The top of a mower's floating cover joins everything the owner sees and touches. Datum: the ground under the drive axle's middle, x right, y forward, z up. From below, 3.9 mm thread-forming screws come through the lower shell at (±134, -85, 242), (±134, -4, 230) and (±126, 86, 203), and along its deck at (±96, -353), (±141, -284) and (±168, -210). The deck lies at z = 238 at y = -400 and falls 0.115 mm per mm forward. Round the tail, as far as about y = -274, a light strip fills the 10 mm between deck and rim; its ears, 2 mm thick, lie on the deck under the bosses of the first two pairs. The lower shell's wheel fenders meet the top, with a gap of 0.4 mm, on a slanted plane through (±188, -181, 240), (±149, -153, 245) and (±190, -199, 224). Four snap sockets seat at z = 225, at (±100, -262) and (±98, 45), with 2.9 mm screws 17 mm before and behind the rear ones and 17 mm to either side of the front ones. A centre panel, 136 mm wide at y = -297 and about 163 mm at its front edge, y = 109, and a cover on each side of it (about x = 75 to 117, y = -90 to 95, and its mirror image) lie flush, all 2.5 mm thick. A display sits at (0, -349, 274), tilted 18.5°; its bezel is 71 mm long, 112 mm wide at the back and 86 mm at the front. Bumps push on the sockets with up to 88 N in all. Sun, rain, parcel knocks; 20,000 a year.

Sun and appearance decide the material: ASA keeps its colour outdoors and needs no paint. One moulding with walls of 2.5 mm carries all the neighbours, so that their gaps depend on one tool.

Panel and side covers lie in steps 2.8 mm deep, their own thickness plus 0.3 mm. Ten pockets in these steps take the panels' screw bosses, and the screws come from below, so none shows on top.

Bosses on the inside reach down to the shell and to the four sockets, where a bump of 88 N arrives as about 22 N each. The four bosses over the rear sockets are about 30 mm long. Screw holes only 24 mm deep would leave a solid lump in them, 6.6 mm across and 5 to 6.5 mm high, and with it sink marks in the visible wall above. So these holes run on to 1 mm short of the wall, as in the other bosses, and are about 28 to 29.5 mm deep. Their core pins are slender, 2.3 mm thick at the foot and 1.8 mm at the tip; each is a separate insert, so that a bent one can be replaced.

Under the centre panel the wall is left open, except for a ledge along the sides and a bridge 20 mm wide. The plastic enters the mould there, and the sprue is drilled out with a 10 mm hole that the panel hides. The display has a sunken seat with an opening for its electronics. The edges along the wheels and the nose are rounded.

CAD program (CadQuery, mm):

```python
"""Hood."""

import math
import cadquery as cq

WALL = 2.5
THIN = 2.0
SEAM = 0.4  # gap between two panels
COVE, SMALL_COVE = 1.5, 1  # inside corners of the thick walls and of the thin ones
BOSS_D = 8.0
PILOT_D = 3.1
SMALL_BOSS_D, SMALL_PILOT_D, SMALL_CLEAR_D = 6.0, 2.3, 3.3  # for 2.9 thread-forming screws
TAIL_Y = -400
HOOD_RIM, HOOD_CREASE, DECK = (248, 0.115), (261, 0.09), (238, 0.115)
HOOD_PLAN = [(61, -401, 50), (114, -353, 180), (161, -275, 300), (191, -192, 30), (191, -160, 8), (153, -122, 8), (153, 102, 25), (50, 130, 200)]
CREASE_PLAN = [(57, -391, 40), (109, -348, 170), (156, -271, 290), (187, -188, 28), (187, -163, 8), (151, -124, 8), (151, 99, 25), (50, 126, 200)]
CROWN_PLAN, CROWN_Z = [(36, -272, 30), (70, -255, 60), (112, -200, 100), (141, -160, 20), (146, -145, 8), (145, -126, 8), (145, 66, 25), (50, 94, 200)], 300
ROOF = [(-410, 292), (-296, 290), (-182, 285.5), (-67, 277.5), (22, 259.5), (104, 227), (190, 178)]  # the centre line, (y, z)
ROOF_CAMBER = 830  # radius across
BLEND_PLAN, HOOD_EDGE = [(205, -407, 20), (205, -175, 20), (150.5, -85, 90), (150.5, 99, 25), (50, 126, 200)], 10
CROWN_BLEND = 20
RIDGE_BLEND = 4
SCREEN_BLEND = 1.5
SCOOP_BLEND = 6
SCOOP_FLOOR = [(85, -370, 0), (215, -370, 0), (215, -128, 0), (113, -170, 9)]  # meets the flank without a blend
SCOOP_MOUTH = [(60, -371, 0), (216, -371, 0), (216, -45, 0), (91, -146, 14)]
SCOOP_LEVEL, SCOOP_DEPTH = (275.5, 0.095, 0.06), 40  # the third figure is the fall outward
PANEL_PLAN = [(68, -297, 40), (83, 150, 0)]
FLAP_PLAN = [(60, -98, 0), (117, -67, 5), (117, 83, 6), (60, 102, 0)]
LAND = WALL + 0.3  # panel and flaps lie this deep in the hood
HOOD_WINDOWS, HOOD_BRIDGE_Y = [[(48, -290, 10), (48, -233, 10)], [(48, -213, 10), (48, -112, 4), (65, -100, 4), (65, 160, 0)]], -223
PANEL_SCREWS, FLAP_SCREWS, WELL_DEPTH = [(59, -235), (62, -125), (74, 62)], [(99, -48), (99, 74)], 13
FENDER_PLAN, FENDER_Z = [(148, -235, 0), (235, -235, 0), (235, 210, 0), (166, 210, 0), (166, -92, 25), (145, -114, 12)], 250
FENDER_ROOT = [(188, -181, 240), (149, -153, 245), (190, -199, 224)]  # the slanted joint with the hood
FENDER_DRAFT = 3
COVER_SCREWS = [(96, -353), (141, -284), (168, -210)]  # from below through the shell's deck into the hood; the first two pairs also pass the light strip's ears
SPRUE_HOLE = 10
SHELL_TOWERS = [(134, -85, 242), (134, -4, 230), (126, 86, 203)]
STRIP_END = -274
SCREEN_AT, SCREEN_TILT = (0, -349, 274.2), 18.5
SCREEN_PLAN, SCREEN_SUNK = [(56, -37, 7), (43, 34, 5)], 4
POSTS = [(100, -262), (98, 45)]
SOCKET_TOP, SOCKET_SCREW = 225, 17


def tan(degrees):
    return math.tan(math.radians(degrees))


def both(half):
    """A whole outline, counter-clockwise, from its right half."""
    return [*half, *((-x, y, r) for x, y, r in reversed(half))]


def pairs(points):
    return [(side * x, *rest) for x, *rest in points for side in (1, -1)]


def oblong(w, h, r, x=0, y=0):
    return [(x + a * w / 2, y + b * h / 2, r) for a, b in ((1, -1), (1, 1), (-1, 1), (-1, -1))]


def inset(corners, d):
    """The outline moved inward by d."""
    out = []
    for before, here, after in zip(corners[-1:] + corners[:-1], corners, corners[1:] + corners[:1]):
        p = cq.Vector(here[0], here[1], 0)
        a = (p - cq.Vector(before[0], before[1], 0)).normalized()
        b = (cq.Vector(after[0], after[1], 0) - p).normalized()
        p = p + cq.Vector(-a.y - b.y, a.x + b.x, 0) * (d / (1 + a.dot(b)))
        out.append((p.x, p.y, max(here[2] - math.copysign(1, a.cross(b).z) * d, 0.6) if here[2] else 0))
    return out


def outline(points, radii):
    """A closed wire through points of one plane, with its corners rounded."""
    turns = []
    for before, p, after, r in zip(points[-1:] + points[:-1], points, points[1:] + points[:1], radii):
        if not r:
            turns.append((p, None, p))
            continue
        a, b = (before - p).normalized(), (after - p).normalized()
        half = a.getAngle(b) / 2
        reach = min(r / math.tan(half), 0.49 * (before - p).Length, 0.49 * (after - p).Length)
        middle = p + (a + b).normalized() * (reach * (1 - math.sin(half)) / math.cos(half))
        turns.append((p + a * reach, middle, p + b * reach))
    edges = []
    for (start, middle, end), following in zip(turns, turns[1:] + turns[:1]):
        if middle is not None:
            edges.append(cq.Edge.makeThreePointArc(start, middle, end))
        edges.append(cq.Edge.makeLine(end, following[0]))
    return cq.Wire.assembleEdges(edges)


def height(level, y, x=0):
    z, fall, outward = (*level, 0)[:3] if isinstance(level, tuple) else (level, 0, 0)
    return z - fall * (y - TAIL_Y) - outward * x


def ring(corners, level, d=0, drop=0):
    """A plan laid on a level, d inward and drop lower."""
    corners = inset(corners, d)
    return outline([cq.Vector(x, y, height(level, y, x) - drop) for x, y, r in corners], [c[2] for c in corners])


def side_ring(corners, x, d=0):
    """An outline (y, z, radius) stood up at x."""
    corners = inset(corners, d)
    return outline([cq.Vector(x, y, z) for y, z, r in corners], [c[2] for c in corners])


def skin(*rings):
    """The solid through these rings."""
    return cq.Solid.makeLoft(list(rings), True)


def tapered(corners, z0, z1, draft=0, d=0, at=None):
    """A prism from z0 to z1 that narrows upward by draft (downward if negative); its plan holds at the height "at", or at z0."""
    at = z0 if at is None else at
    return skin(*(ring(corners, z, d + (z - at) * tan(draft)) for z in (z0, z1)))


def across(corners, x0, x1):
    return skin(side_ring(corners, x0), side_ring(corners, x1))


def under(level, drop=0):
    """All that lies under a level."""
    return across([(-500, -50, 0), (300, -50, 0), (300, height(level, 300) - drop, 0), (-500, height(level, -500) - drop, 0)], -300, 300)


def peg(x, y, z0, z1, d, draft=0.5):
    """A round peg, d across at z0, that narrows toward z1 (widens if draft is negative)."""
    base, up, length = cq.Vector(x, y, z0), cq.Vector(0, 0, z1 - z0), abs(z1 - z0)
    if not draft:
        return cq.Solid.makeCylinder(d / 2, length, base, up)
    return cq.Solid.makeCone(d / 2, d / 2 - length * tan(draft), length, base, up)


def boss(x, y, z0, z1, small=False):
    """A screw boss from its free end at z0 to its root at z1."""
    return peg(x, y, z0, z1, SMALL_BOSS_D if small else BOSS_D, -0.6)


def pilot(x, y, z0, z1, small=False):
    """The cored hole in which a screw forms its thread, from its mouth at z0."""
    return peg(x, y, z0, z1, SMALL_PILOT_D if small else PILOT_D, 0.5)


def bore(x, y, z0, z1, d):
    return peg(x, y, z0, z1, d, 0)


def creases(body, where, least=20, inside=False):
    """The sharp edges of a body whose middles pass the test "where"; with inside, only its inside corners."""
    part = body.val()
    found = []
    for edge in part.Edges():
        p = edge.positionAt(0.5)
        if not where(p):
            continue
        faces = edge.ancestors(part, "Face").Faces()
        if len(faces) != 2:
            continue
        a, b = (face.normalAt(p) for face in faces)
        if math.degrees(a.getAngle(b)) > least and (not inside or part.isInside(p + (a - b) * 0.1)):
            found.append(edge)
    return body.newObject(found)


def coves(body, where=lambda p: True, least=20):
    return creases(body, where, least, inside=True)


def twin(shape):
    return [shape, shape.mirror("YZ")]


def group(shapes):
    return cq.Workplane("XY").newObject(list(shapes))


def roof(drop=0):
    """All that lies under the cambered top, lowered by drop."""
    grid = [[cq.Vector(x, y, z - drop - x * x / (2 * ROOF_CAMBER)) for x in range(-210, 211, 70)] for y, z in ROOF]
    top = cq.Face.makeSplineApprox(grid, tol=0.01, minDeg=3, maxDeg=3)
    return cq.Solid.extrudeLinear(top, cq.Vector(0, 0, -200))


def summit(shape, x, y):
    """The highest point of a shape at (x, y)."""
    line = cq.Edge.makeLine(cq.Vector(x, y, 0), cq.Vector(x, y, 400))
    return cq.Vector(x, y, max(v.Z for v in line.intersect(shape).Vertices()))


def top_of(shape, x, y):
    return round(summit(shape, x, y).z, 1)


def into_roof(shape, x, y, drop):
    """The shape cut off along the roof's slope at (x, y), drop under it."""
    whole = roof()
    point = summit(whole, x, y)
    normal = max(whole.Faces(), key=lambda face: face.Center().z).normalAt(point)
    normal = normal * normal.z
    slope = cq.Plane(point - cq.Vector(0, 0, drop), cq.Vector(0, 1, 0).cross(normal), normal)
    return shape.intersect(cq.Workplane(slope).rect(60, 60).extrude(-60).val())


def scoop(w=0):
    return skin(ring(SCOOP_FLOOR, SCOOP_LEVEL, -0.6 * w, w), ring(SCOOP_MOUTH, SCOOP_LEVEL, -1.35 * w, -SCOOP_DEPTH))


SCREEN = cq.Location(cq.Vector(*SCREEN_AT), cq.Vector(1, 0, 0), SCREEN_TILT)


def screen_prism(d):
    """The display's outline, d inward, drawn straight up through the hood."""
    plan = [(x, SCREEN_AT[1] + y * math.cos(math.radians(SCREEN_TILT)), r) for x, y, r in both(SCREEN_PLAN)]
    return tapered(plan, 240, 300, -1.5, d, 268)


def hood_blend(w):
    """The round edge along the wheels and the nose."""
    top = roof(1.05 * w - 0.5)
    body = cq.Workplane(obj=tapered(both(BLEND_PLAN), 140, 305, 2, w, 250)).intersect(top)
    return creases(body, lambda p: p.z > 200 and abs(p.z - top_of(top, p.x, p.y)) < 0.2).fillet(HOOD_EDGE - w)


def hood_form(w=0):
    plan = both(HOOD_PLAN)
    top = roof(1.05 * w)
    body = (
        cq.Workplane(obj=skin(
            ring(plan, 150 - w, w - 3),
            ring(plan, HOOD_RIM, 1.15 * w),
            ring(both(CREASE_PLAN), HOOD_CREASE, 0.9 * w, 0.75 * w),
            ring(both(CROWN_PLAN), CROWN_Z, w, 0.7 * w),
        ))
        .intersect(top)
        .intersect(hood_blend(w))
        .cut(group(twin(scoop(w))))
    )
    if not w:
        body = creases(body, lambda p: abs(p.x) < 1 and -320 < p.y < -280, 5).fillet(CROWN_BLEND)
        body = creases(body, lambda p: 80 < abs(p.x) < 92 and p.y < -200 and p.z > 270).fillet(RIDGE_BLEND)
        floor = ring(SCOOP_FLOOR, SCOOP_LEVEL)
        on_floor = lambda p: abs(p.x) > 80 and p.y < -120 and abs(p.z - height(SCOOP_LEVEL, p.y, abs(p.x))) < 0.1
        at_wall = lambda p: floor.distance(cq.Vertex.makeVertex(abs(p.x), p.y, p.z)) < 0.05
        body = creases(body, lambda p: on_floor(p) and at_wall(p), 5).fillet(SCOOP_BLEND)
    elif w == WALL:
        body = creases(body, lambda p: p.z > 260 and abs(p.z - top_of(top, p.x, p.y)) < 0.1, 30).fillet(COVE)
    return body


def hood_body(w=0):
    lands = tapered(both(PANEL_PLAN), 190, 310, -0.6, -w, 270).fuse(*twin(tapered(FLAP_PLAN, 192, 308, -0.6, -w, 250))).clean()
    recess = screen_prism(-1.5 - w).intersect(tapered(oblong(200, 200, 0), -SCREEN_SUNK - w, 30).moved(SCREEN))
    body = (
        hood_form(w)
        .cut(cq.Workplane(obj=lands).cut(roof(LAND + 1.05 * w)))
        .cut(cq.Workplane(obj=recess))
    )
    if not w:
        on_screen = cq.Plane(SCREEN).toLocalCoords
        body = creases(body, lambda p: abs(p.x) < 60 and abs(on_screen(p).y) < 41 and on_screen(p).z > 1 - SCREEN_SUNK, 40).fillet(SCREEN_BLEND)
        body = coves(body, least=60).fillet(SMALL_COVE)
    return body


def fender_root(d=0):
    """The slanted plane on which hood and fender meet; its normal points forward."""
    a, b, c = (cq.Vector(*p) for p in FENDER_ROOT)
    normal = (c - a).cross(b - a).normalized()
    return cq.Plane(a + normal * d, b - a, normal)


def well_floor(x, y):
    return top_of(roof(), x, y) - WELL_DEPTH


def well(x, y, w=0):
    """A pocket in the hood's land for a boss of panel or flap, w larger all round."""
    floor = well_floor(x, y)
    return tapered(oblong(7.5, 7.5, 3, x, y), floor - w, floor + WELL_DEPTH + 6, -1.5, -w)


def socket_screws():
    """The rear sockets lie lengthwise, the front ones across."""
    return [(x + d * (y > 0), y + d * (y < 0)) for x, y in pairs(POSTS) for d in (SOCKET_SCREW, -SOCKET_SCREW)]


def hood_trims(d=0):
    """What is left open of the hood's body, d larger: under its rim, at the fenders, under panel and display."""
    ahead = cq.Workplane(fender_root(-SEAM - d)).rect(2000, 2000).extrude(1000).val()
    root = tapered(FENDER_PLAN, 140, 310, FENDER_DRAFT, -SEAM - d, FENDER_Z).intersect(ahead)
    return [under(HOOD_RIM, -d), *twin(root), *(tapered(both(plan), 145, 300, 0.6, -d, 270) for plan in HOOD_WINDOWS),
            screen_prism(4 - d).intersect(tapered(oblong(200, 200, 0), -15, 30).moved(SCREEN))]


def hood_moulding():
    cavity = hood_body(WALL)
    inner = lambda x, y: top_of(cavity.val(), x, y)
    hood = hood_body().cut(cavity).cut(group(hood_trims()))
    hollow = scoop(WALL)
    hood = coves(hood, lambda p: p.y < -170 and p.z < 265 and hollow.distance(cq.Vertex.makeVertex(abs(p.x), p.y, p.z)) < 0.01).fillet(COVE)  # under the scoops
    seats = [(x, y, z, False) for x, y, z in pairs(SHELL_TOWERS)] + [(x, y, SOCKET_TOP, True) for x, y in socket_screws()]
    # Each screw hole runs on to 1 short of the wall, so that no solid lump leaves a sink mark
    bosses = [boss(x, y, z, inner(x, y) + 8, small).cut(pilot(x, y, z, inner(x, y) - 1, small)) for x, y, z, small in seats]
    bosses += [
        boss(x, y, 205, inner(x, y) + 8)
        .cut(pilot(x, y, height(DECK, y) - 1, inner(x, y) - 1))
        .cut(under(DECK, -THIN * (y < STRIP_END)))
        for x, y in pairs(COVER_SCREWS)
    ]
    screws = pairs(PANEL_SCREWS + FLAP_SCREWS)
    return (
        hood
        .union(cq.Workplane(obj=cq.Compound.makeCompound(bosses)).intersect(hood_body(1.2)))
        .union(group(into_roof(well(x, y, THIN), x, y, LAND + 1.2) for x, y in screws))
        .cut(group(well(x, y) for x, y in screws))
        .cut(group(bore(x, y, well_floor(x, y) - 4, well_floor(x, y) + 1, SMALL_CLEAR_D) for x, y in screws))
    )


result = hood_moulding().cut(bore(0, HOOD_BRIDGE_Y, 270, 295, SPRUE_HOLE))
```
